- Cover plate for a service opening at the rear of a machine's sheet-steel guard. Fitters take it off to reach a depth adjustment with two spanners.
- Opening: 70 mm wide, 80 mm high, in a flat wall of 2.5 mm steel sheet. Datum: its middle.
- Two M4 threads in the wall, 47.5 mm above and below the datum, take screws from outside.
- The flat wall reaches 62 mm to each side, 97 mm up and 89 mm down.
- Moving levers work behind it, so it may come off only with a tool.
- Someone may push on it with 100 N.
- Hands handle it bare, and it is seen from behind the machine.
- Yearly need: 360.

A flat plate laid over the opening is enough; a hinged door would open without a tool unless it also had a lock. I cut it from 2.5 mm DC01, the sheet the guard is made from, so there is no further stock to keep.

It measures 90 × 110 mm. That laps the opening by 10 mm at the sides, and by 15 mm above and below, where the screws need room for their heads. Two 4.5 mm holes match the threads. Pushed with 100 N in the middle, the plate rests on the opening's rim and bends less than 0.05 mm.

The corners have a 5 mm radius. The plate is tumbled after cutting, which takes the sharp edges off, and then powder coated. It has no threads or fits, so nothing is masked.

CAD program (CadQuery, mm):

```python
"""Hatch."""

import cadquery as cq

COVER_T = 2.5
HATCH_W, HATCH_H, HATCH_Z, HATCH_LAP = 70, 80, 805, (10, 15)  # for the spanners that set the depth
SIDES = (-1, 1)
CLEAR = {3: 3.4, 4: 4.5, 5: 5.5, 6: 6.6, 8: 9, 12: 13.5}

HATCH_SCREWS = [(0, HATCH_Z + s * (HATCH_H + HATCH_LAP[1]) / 2) for s in SIDES]

result = (
    cq.Workplane("XY")
    .rect(HATCH_W + 2 * HATCH_LAP[0], HATCH_H + 2 * HATCH_LAP[1])
    .extrude(COVER_T)
    .edges("|Z")
    .fillet(5)
    .faces(">Z")
    .workplane(origin=(0, 0, COVER_T))
    .pushPoints([(x, z - HATCH_Z) for x, z in HATCH_SCREWS])
    .hole(CLEAR[4])
)
```
